Please design the electrode for a variable vacuum capacitor. Two of them face each other on one axis and mesh without touching. Together their overlapping faces must give at least 440 pF. That makes 2,000 a year.

Each stands on a flat copper plate, the datum, in a 60° vee groove 0.4 mm deep that will follow your shape. At full mesh the plates' faces are 15.9 mm apart; they then draw apart by 14.3 mm. Keep each free edge 2 mm from the opposite plate.

A 10 mm ceramic pin stands on the axis. Outside is a ring of 54 mm bore, at the opposite voltage to one electrode: keep 2 mm from it.

The test is 15 kV peak. The guide lets one electrode stand 0.12 mm off the axis, and even then the field should stay below 35 kV/mm. The current is 130 A rms at 13.56 MHz.

Nested rings would mean a different size for every turn. A spiral is one strip, and two of the same form mesh when turned by half a turn. Oxygen-free copper suits the vacuum and the current. The strip is wound with its edges already fully rounded, because a sharp edge would concentrate the field. Its two cut ends, 0.56 from the other spiral, would do the same if they were left square: they are rounded as well, to half the strip's thickness, before it is wound. Their rounds stay within the half circles, and so within the groove.

The strip is 0.16 thick. The radius grows by 0.72 each half turn, which leaves a gap of 0.56 to the other spiral. With 0.12 of play 0.44 remains: 15 / 0.44 = 34.1 kV/mm. A strip 0.2 thick on the same radii would leave only 0.40: 15 / 0.40 = 37.5 kV/mm, which is 2.5 too much.

It is 14.2 high and sinks 0.32 into the vee, so the free edge is 2.02 from the opposite plate and the overlap is 11.86.

There are 25 half circles, from radius 7 to 24.28. They clear the pin, and the outermost face is 2.28 from the ring. The two spirals face each other along 2,358 mm: 0.00885 × 11.86 × 2,358 / 0.56 = 442 pF. A strip 14 high would overlap by 11.46 and give 427 pF, which is 13 too few.

The part in CadQuery (millimetres):

```python
"""Spiral electrode. z = 0 is the strip's lower edge, 0.32 below the face of its plate."""

import cadquery as cq

STRIP_T = 0.16
STRIP_H = 14.2
GAP = 0.56
SPIRAL_R, HALF_TURNS = 7, 25
SPIRAL_STEP = STRIP_T + GAP
SPIRAL_RADII = [SPIRAL_R + k * SPIRAL_STEP for k in range(HALF_TURNS)]
END_R = STRIP_T / 2
END_MID = END_R * 0.5**0.5  # to the middle of the round's arc
END_ANGLE = 0.66  # degrees that each end stops short, to keep its round in the groove
END_AXIS = (-SPIRAL_STEP / 2, 0, 0), (-SPIRAL_STEP / 2, 0, 1)  # of the first and last half turns

spiral = cq.Workplane("XY")
for k, radius in enumerate(SPIRAL_RADII):
    side = 1 if k % 2 == 0 else -1
    plane = cq.Plane(
        origin=(-side * SPIRAL_STEP / 2, 0, 0),
        xDir=(side, 0, 0),
        normal=(0, -side, 0),
    )
    half_turn = (
        cq.Workplane(plane)
        .moveTo(radius, STRIP_H / 2)
        .slot2D(STRIP_H, STRIP_T, 90)
        .revolve(180 - END_ANGLE if k in (0, HALF_TURNS - 1) else 180, (0, 0), (0, 1))
    )
    if k == 0:
        half_turn = half_turn.rotate(*END_AXIS, END_ANGLE)
    spiral = spiral.union(half_turn)

# The cut ends are rounded like the edges: half the strip's section, turned about its middle
for x, angle in ((SPIRAL_RADII[0], END_ANGLE), (-SPIRAL_RADII[-1], -END_ANGLE)):
    end = (
        cq.Workplane("XZ", origin=(x - SPIRAL_STEP / 2, 0, 0))
        .moveTo(0, 0)
        .threePointArc((-END_MID, END_R - END_MID), (-END_R, END_R))
        .lineTo(-END_R, STRIP_H - END_R)
        .threePointArc((-END_MID, STRIP_H - END_R + END_MID), (0, STRIP_H))
        .close()
        .revolve(180, (0, 0), (0, 1))
        .rotate(*END_AXIS, angle)
    )
    spiral = spiral.union(end)

result = spiral
```
